- The lower half of a drone's nose housing: it shields electronics and carries the upper cover.
- Datum: the underside of an equipment deck, on the centre line, level with its rear hanging points. Coordinates are (across, forward), then height.
- Hanging points: (±38, 0) and (±38, 88). A radar bracket bolts on below at the same points; its lead comes up at (0, 30).
- Cover: meets the tray at height 54 along (±83, 173), (±147, 113), (±180, 96), (±208, 82) and (±215, -30). Its screw posts end at height 79, at (±118, 95) and (±176, 22).
- Camera: looks out at the front through an opening 132 wide, from height -27 to 24.
- Antennas hang at (±72, 94), to height -52.
- Frame parts need room behind -4 forward, above height -9; beyond 192 across, also behind 32 forward, above height 8.
- Load: the cover with a 220 g radar. Sun, hosing and chemicals.
- 400 a year.

Sun and chemicals point to ASA, and the faceted shell suits injection moulding at 400 a year. The shell is 2.5 mm thick.

The antennas set the depth. The floor's inside lies 61.5 mm below the deck, 9.5 mm under their tips. Four 4.5 mm holes let spacers hang the tray and clamp the radar bracket through the floor, so the plastic does not carry the radar across a span. A 16 mm hole passes its lead.

The cover is screwed from below to keep its top unbroken. Four hollow wells rise 25 mm above the seam to meet its posts, and a long driver reaches up inside them. They taper, so the mould can draw them.

The front face slopes back toward the floor by 19°, so the mould's halves can meet in the camera's opening without a slide. The rear wall and the sides are cut away where the frame comes in.

CAD program (OpenSCAD, mm):

```openscad
// Nose tray, in the aircraft's axes: the brief's datum lies at (0, -330, 449), and forward is -y.

$fn = 96;
eps = 0.01;

Z = [0, 0, 1];
SIDES = [1, -1];  // left, right
CLEAR_M4 = 4.5;
COVER_WALL = 2.5;
NOSE_SEAM = 503;
NOSE_FLOOR = 385;
NOSE_PLAN = [[83, -503], [147, -443], [180, -426], [208, -412], [215, -300], [215, -150]];
NOSE_WELLS = [[118, -425], [176, -352]];
NOSE_WELL_TOP = 528;
CAMERA_WINDOW = [[-64, 422, 4], [64, 422, 4], [66, 440, 10], [48, 473, 10], [-48, 473, 10], [-66, 440, 10]];  // x, z, radius
NOSE_POSTS = [for (x = [-38, 38], y = [-418, -330]) [x, y]];

function unit(v) = v / norm(v);
function handed(at, side) = [side * at.x, at.y, at.z];
function paired(facets) = [for (facet = facets, side = SIDES) [for (p = facet) handed(p, side)]];
function seam(k) = [NOSE_PLAN[k].x, NOSE_PLAN[k].y, NOSE_SEAM];

// Points of the arc that rounds a corner of a counterclockwise convex outline.
function rounded(before, corner, after, radius) =
    let (
        back = unit(before - corner),
        on = unit(after - corner),
        half = acos(back * on) / 2,
        centre = corner + unit(back + on) * radius / sin(half),
        first = corner + back * radius / tan(half) - centre,
        start = atan2(first.y, first.x),
        turn = 180 - 2 * half,
        steps = ceil($fn * turn / 360)
    )
    [for (i = [0 : steps]) centre + radius * [cos(start + turn * i / steps), sin(start + turn * i / steps)]];

// An outline through corners [u, v, radius].
module outline(corners) {
    n = len(corners);
    at = [for (c = corners) [c[0], c[1]]];
    polygon([for (i = [0 : n - 1]) each rounded(at[(i + n - 1) % n], at[i], at[(i + 1) % n], corners[i][2])]);
}

// The convex body round middle that the facets bound, each moved in by inset.
// A facet is three points, or a point and a normal.
module faceted(facets, middle, inset = 0) {
    difference() {
        translate(middle) cube(600, center = true);
        for (facet = facets) {
            a = facet[0];
            across = unit(len(facet) == 2 ? facet[1] : cross(facet[1] - a, facet[2] - a));
            normal = across * sign(across * (a - middle));
            translate(a - normal * inset)
                rotate([0, acos(normal.z), atan2(normal.y, normal.x)])
                    translate([-1000, -1000, 0]) cube(2000);
        }
    }
}

TRAY_REAR = -312;
TRAY_KNEE = 418;
NOSE_FACE = [seam(0), handed(seam(0), -1), [0, -474, TRAY_KNEE]];
NOSE_ENDS = [[[0, 0, 600], Z], [[0, TRAY_REAR, NOSE_SEAM], [0, 1, -0.05]]];  // top and rear of keel and wings
NOSE_KEEL = concat(
    [
        [[0, 0, NOSE_FLOOR], Z],
        NOSE_FACE,
        [[0, -474, TRAY_KNEE], [9, -474, TRAY_KNEE], [0, -430, NOSE_FLOOR]]
    ],
    paired([
        [seam(0), seam(1), [86, -473, TRAY_KNEE]],
        [[165, -400, NOSE_SEAM], [1, 0, -0.1]],
        [[138, -400, TRAY_KNEE], [1, 0, -0.9]],
        [[112, -447, TRAY_KNEE], [0.6, -0.65, -1]]
    ])
);
NOSE_WINGS = concat(
    [
        [[0, 0, TRAY_KNEE - 3], Z],
        [[0, -446, NOSE_SEAM], [0, 1, 0.3]]
    ],
    paired([
        [seam(1), seam(3), [200, -390, TRAY_KNEE]],
        [seam(3), seam(4), [203, -390, TRAY_KNEE]]
    ])
);
NOSE_TRAY_NOTCH = [[-368, NOSE_SEAM + 5], [-362, 457], [-335, 455], [-330, 440], [-290, 440], [-290, NOSE_SEAM + 5]];  // y, z

module nose_tray_skin(inset = 0) {
    intersection() {
        union() {
            faceted(NOSE_KEEL, [0, -400, 480], inset);
            faceted(NOSE_WINGS, [0, -380, 480], inset);
        }
        faceted(NOSE_ENDS, [0, -400, 480], inset);
    }
}

// A round boss that hangs from z = top and widens downward by 1 degree.
module hanging(d, top, length) {
    translate([0, 0, top - length])
        cylinder(h = length, r1 = d / 2 + length * tan(1), r2 = d / 2);
}

module at_wells() {
    for (at = NOSE_WELLS, side = SIDES)
        translate([side * at.x, at.y, 0]) children();
}

// A screw well of a tray, hollow from below.
module well(floor, top) {
    hanging(14, top, top - floor);
}

module well_hollow(top) {
    hanging(9.5, top - COVER_WALL, 200);
    translate([0, 0, top - COVER_WALL - eps]) cylinder(h = COVER_WALL + 2 * eps, d = 4.4);
}

module tray_shell() {
    difference() {
        union() {
            difference() {
                nose_tray_skin();
                nose_tray_skin(COVER_WALL);
                translate([-300, -700, NOSE_SEAM]) cube([600, 600, 200]);
            }
            intersection() {
                at_wells() well(NOSE_FLOOR, NOSE_WELL_TOP);
                nose_tray_skin(COVER_WALL / 2);
            }
        }
        at_wells() well_hollow(NOSE_WELL_TOP);
    }
}

module nose_tray_notches() {
    for (x = [-260, 192])
        translate([x, 0, 0]) rotate([90, 0, 90]) linear_extrude(68) polygon(NOSE_TRAY_NOTCH);
    translate([-260, -326, 440]) cube([520, 76, NOSE_SEAM + 5 - 440]);
}

module floor_hole(at, d) {
    translate([at.x, at.y, NOSE_FLOOR - 0.5]) cylinder(h = COVER_WALL + 1, d = d);
}

LEAD_HOLE_Y = -360;
FLOOR_HOLE = 16;

difference() {
    tray_shell();
    nose_tray_notches();
    rotate([90, 0, 0]) translate([0, 0, 462]) linear_extrude(520 - 462) outline(CAMERA_WINDOW);
    for (at = NOSE_POSTS) floor_hole(at, CLEAR_M4);
    floor_hole([0, LEAD_HOLE_Y], FLOOR_HOLE);
}
```
